- Job: carry a robot's forearm from the elbow drive, turning the line of the arm by 90°.
- Datum: the elbow drive's shoulder face and axis. The forearm's shoulder face is square to this, 77 mm from the axis; the forearm's own axis lies 60.7 mm from the drive's face.
- The drive ends in a 102 mm spigot, 11 mm long, and the forearm in a 73 mm one, also 11 mm long. Each has twelve radial M4 threads 5.2 mm from its shoulder, the first at 15° from a 4 mm pin, which lies in the same row and stands out 5 mm.
- The drive's pin points toward the forearm's end; the forearm's pin points away from the drive.
- Cover rings, 1.5 mm thick, lie over the screws, flush at 117 and 88 mm.
- Load: 157 N m at peak.
- Three leads pass through. The outside is in reach of people.
- 800 a year.

Two round joints of different size, square to each other and close together, leave no room for a bent tube. A casting can flow from one to the other, so I use A356 in a gravity die with a sand core. The outside runs through four circles that shrink from 117 to 88 mm, without an edge to catch a hand.

The wall is about 5 mm in the middle and thickens to 10 mm at the ends, where it backs the machined sockets. Each socket is a skirt 6 mm thick with countersunk holes, so that the screw heads lie under the cover ring. A slot takes each pin.

The forearm skirt is weakest, since its countersinks take some 40% of its outer circumference. It still sees only about 10 MPa at 157 N m. Both bores are finished to H7, to fit the spigots closely. That alone does not make them square: the skirts' end faces, seated on the shoulders, set the forearm's direction. So both faces and bores are finished in one clamping, with the forearm's end face square to the drive's within 0.03 mm. Over its 85 mm that turns the forearm by 0.02° at most.

The model, in CadQuery:

```python
"""Elbow bend."""

from math import cos, radians, sin
import cadquery as cq

WRIST_OFFSET = 156.3  # the robot's first joint axis to its fifth, sideways
WRIST_STEP = 106  # fourth joint axis to the sixth
CLEARANCE = {2: 2.4, 2.5: 2.9, 3: 3.4, 4: 4.5, 5: 5.5, 6: 6.6, 10: 11}  # ISO 273, medium
SUNK_HEAD = 2.24  # ISO 10642, times the thread
SLIP = 0.02  # a side: spigots and bonded seats
LEAD_IN = 0.5
SEAM_PIN = 4
RING_WALL = 1.5
HEAD_SUNK = 0.3
ELBOW_SEAM = dict(r=58.5, width=11, spigot=51, screw=4, count=12)
FOREARM_SEAM = dict(r=44, width=11, spigot=36.5, screw=4, count=12)
TURRET_NECK = dict(z=87, reach=97)
SHOULDER_NECK = dict(z=84, reach=98)
ELBOW_NECK = dict(z=70, reach=78)
REACH = 77
DROP = TURRET_NECK["reach"] + SHOULDER_NECK["z"] - ELBOW_NECK["z"] - WRIST_OFFSET + WRIST_STEP
WALLS = (10, 5, 5, 10)


def countersunk(d, depth, sunk=HEAD_SUNK):
    """A screw hole along x, its mouth at the origin."""
    mouth = SUNK_HEAD * d / 2 + sunk
    r = CLEARANCE[d] / 2
    return (
        cq.Workplane("XZ")
        .polyline([(0, 0), (0, mouth), (r - mouth, r), (-depth, r), (-depth, 0)])
        .close()
        .revolve(360, (0, 0), (1, 0))
        .val()
    )


def skirt(seam):
    """What is cut from a skirt: the spigot's bore, the screw holes and the slot for the seam pin."""
    r, width, spigot = seam["r"], seam["width"], seam["spigot"]
    bore = (
        cq.Workplane("XZ")
        .polyline([(0, 0), (spigot + LEAD_IN, 0), (spigot, -LEAD_IN), (spigot, -width - 0.5), (0, -width - 0.5)])
        .close()
        .revolve(360, (0, 0), (0, 1))
    )
    hole = countersunk(seam["screw"], r - spigot)
    holes = (
        cq.Workplane("XY", origin=(0, 0, HEAD_SUNK - width / 2))
        .polarArray(r - RING_WALL, 180 / seam["count"], 360, seam["count"])
        .eachpoint(lambda place: hole.moved(place))
    )
    slot = (
        cq.Workplane("XY", origin=(r - 5, 0, 0))
        .rect(12, SEAM_PIN + 2 * SLIP)
        .extrude(-(width / 2 + SEAM_PIN / 2))
    )
    return bore.union(holes).union(slot).val()


def bend_body(hollow):
    """The quarter turn from the elbow drive to the forearm: its outside, or its cored inside."""
    start, end, sections = -ELBOW_SEAM["width"], REACH - FOREARM_SEAM["width"], []
    elbow_r, forearm_r = ELBOW_SEAM["r"], FOREARM_SEAM["r"]
    for k, wall in enumerate(WALLS):
        t = k / (len(WALLS) - 1)
        c, s = cos(radians(90 * t)), sin(radians(90 * t))
        throat = cq.Vector(elbow_r + (end - elbow_r) * t, 0, start + (forearm_r - DROP - start) * t)
        back = cq.Vector(end - (end + elbow_r) * c, 0, start - (forearm_r + DROP + start) * s)
        chord = throat - back
        plane = cq.Plane((throat + back) * 0.5, xDir=chord, normal=cq.Vector(chord.z, 0, -chord.x))
        sections.append(cq.Workplane(plane).circle(chord.Length / 2 - wall * hollow).val())
    return cq.Workplane(obj=cq.Solid.makeLoft(sections))


ends = (
    (ELBOW_SEAM, cq.Plane.XY()),
    (FOREARM_SEAM, cq.Plane((REACH, 0, -DROP), xDir=(0, 0, -1), normal=(1, 0, 0))),
)
bend = bend_body(False)
for seam, end in ends:
    bend = bend.union(cq.Workplane(end).circle(seam["r"] - RING_WALL).extrude(-seam["width"]))
bend = bend.cut(bend_body(True))
for seam, end in ends:
    bend = bend.cut(cq.Workplane(obj=skirt(seam).moved(cq.Location(end))))

result = bend
```
